Close the outer end of a small aircraft's left wing half (seen from the front); we build two a year.

The wing ends in an open shell with a 190 mm chord. Its section follows these heights per mille of chord, at 0/1/4/9/16/25/36/49/64/81/100% from the nose: upper 0/27/57/88/115/131/135/125/103/65/0, lower 0/-15/-16/-8/4/17/32/46/54/43/0. The shell is 0.5 mm thick and its inside lies 0.25 mm outside that line. Inboard of the shell's end there are 6 mm free before the foam begins, except in the last 13.5% of the chord, which is filled solid. The inboard chord is longer by 0.355 mm for each millimetre, all of it at the nose. Your part is glued to the foam first; then the filler is poured and the shell wrapped round. The shell's trailing edge is sanded back to 0.3 mm ahead of the section's end.

Your part carries only air load and knocks from handling. It should be light, lie flush with the shell and stand out no more than 15 mm. It is painted, and there is no mould for it.

It is a small, doubly curved cap, needed twice a year: printing in PA12 powder suits it, since the shape costs nothing extra and there is no tool.

A 6 mm spigot fills the free depth in the shell. It lies 0.4 mm inside the given section line, which leaves 0.65 mm for thickened glue at the shell's end. The spigot is straight while the wing tapers, so under the nose this gap narrows to about 0.3 mm at the spigot's inboard end, which the glue still fills. The spigot stops at 86.5% of the chord, where the filler begins. Its inboard end reaches up to 0.3 mm into the filler's room, but the filler is poured after the tip is on and sets round it. Outside, the cap starts flush with the shell's outer surface, draws in towards the camber line and rounds the corners of the planform. At the trailing edge it is cut off 0.3 mm ahead of the section's end, flush with the sanded shell; uncut, it would stand up to 0.6 mm proud there. It stands out about 7 mm.

I hollow it from 4% to 64% of the chord, where the section is thick enough. The spigot's wall is then 1.8 mm. The hollow is open on the inboard side, so loose powder falls out, and gluing the tip on closes it.

The model, in build123d:

```python
"""Left tip, drawn as the right one and mirrored.

x = 0 is the wing's root, 524 mm inboard of the shell's end; y = 0 is the trailing edge, with the nose towards -y; z is the height above the chord.
"""

import math
from functools import cache
from build123d import *

SPAN, TIP_L = 524, 8
ROOT_CHORD, TIP_CHORD = 376, 190
UPPER = (0, 27, 57, 88, 115, 131, 135, 125, 103, 65, 0)  # per mille of the chord, at 0, 1, 4, 9 ... 100% of it
LOWER = (0, -15, -16, -8, 4, 17, 32, 46, 54, 43, 0)
SKIN = 0.5
BOND = 0.25
TRIM = 0.3  # the shell's trailing edge is sanded back so far ahead of the section's end
RIB_GAP = 0.2
CORE_END = 0.93
TIP_SPIGOT, TIP_WALL, TIP_HOLLOW = 6, 2.2, (0.2, 0.8)  # the hollow lies between these square roots of the share of the chord
TIP_SECTIONS = (0, 22, 44, 66)  # degrees round the tip
X = Vector(1, 0, 0)
TAPER = (TIP_CHORD - ROOT_CHORD) / SPAN
STATIONS = [k / (len(UPPER) - 1) for k in range(1 - len(LOWER), len(UPPER))]
AEROFOIL = Edge.make_spline([(0, u * u - 1, v / 1000) for u, v in zip(STATIONS, LOWER[:0:-1] + UPPER)], [(0, -2, 0.64), (0, 2, -0.84)], parameters=STATIONS, scale=False).geom_adaptor()


def wing_normal(u):
    return (X + Vector(AEROFOIL.Value(u)) * TAPER).cross(Vector(AEROFOIL.DN(u, 1))).normalized()


def wing_point(u, x, out=0.0):
    """A point of the section at x, so far outside the given section line."""
    normal = wing_normal(u)
    flat = Vector(0, normal.Y, normal.Z)
    return X * x + Vector(AEROFOIL.Value(u)) * (ROOT_CHORD + TAPER * x) + flat * (out / flat.dot(flat))


def wing_curve(x, out, start, end, shape=lambda point, u: point):
    us = [start + (end - start) * k / 40 for k in range(41)]
    return Edge.make_spline([shape(wing_point(u, x, out), u) for u in us], parameters=[k / 40 for k in range(41)])


def wing_section(x, out, end=1.0, **more):
    upper, lower = (wing_curve(x, out, 0, side * end, **more) for side in (1, -1))
    return Face(Wire([upper, Edge.make_line(upper @ 1, lower @ 1), lower]))


def wing_strip(x, out, start, end):
    """What lies of a section between two places along the chord."""
    upper, lower = (wing_curve(x, out, side * start, side * end) for side in (1, -1))
    return Face(Wire([upper, lower, *(Edge.make_line(upper @ u, lower @ u) for u in (0, 1))]))


def tip_section(degrees):
    """The tip's sections draw in towards the camber line, and round the corners of the planform."""
    keep, cut = math.cos(math.radians(degrees)), TIP_L * (1 - math.cos(math.radians(degrees)))

    def shape(point, u):
        middle = (wing_point(u, SPAN) + wing_point(-u, SPAN)) / 2
        near = math.sqrt((cut + u * u * (TIP_CHORD - 2 * cut)) / TIP_CHORD)
        moved = (wing_point(near, SPAN) + wing_point(-near, SPAN)) / 2
        return moved + (point - middle) * keep + X * TIP_L * math.sin(math.radians(degrees))
    return wing_section(SPAN, BOND + SKIN, shape=shape)


@cache
def make_right_tip():
    with BuildPart() as tip:
        loft([tip_section(degrees) for degrees in TIP_SECTIONS])
        split(bisect_by=Plane.XZ.offset(TRIM))  # flush with the shell's trailing edge
        extrude(wing_section(SPAN, -2 * RIB_GAP, CORE_END), TIP_SPIGOT, dir=-X)
        extrude(wing_strip(SPAN, -TIP_WALL, *TIP_HOLLOW).moved(Pos(-TIP_SPIGOT, 0, 0)), TIP_SPIGOT + TIP_L / 3, dir=X, mode=Mode.SUBTRACT)
    return tip.part


part = make_right_tip()

with BuildPart() as other:
    add(mirror(part, Plane.YZ, mode=Mode.PRIVATE))

result = other.part
```
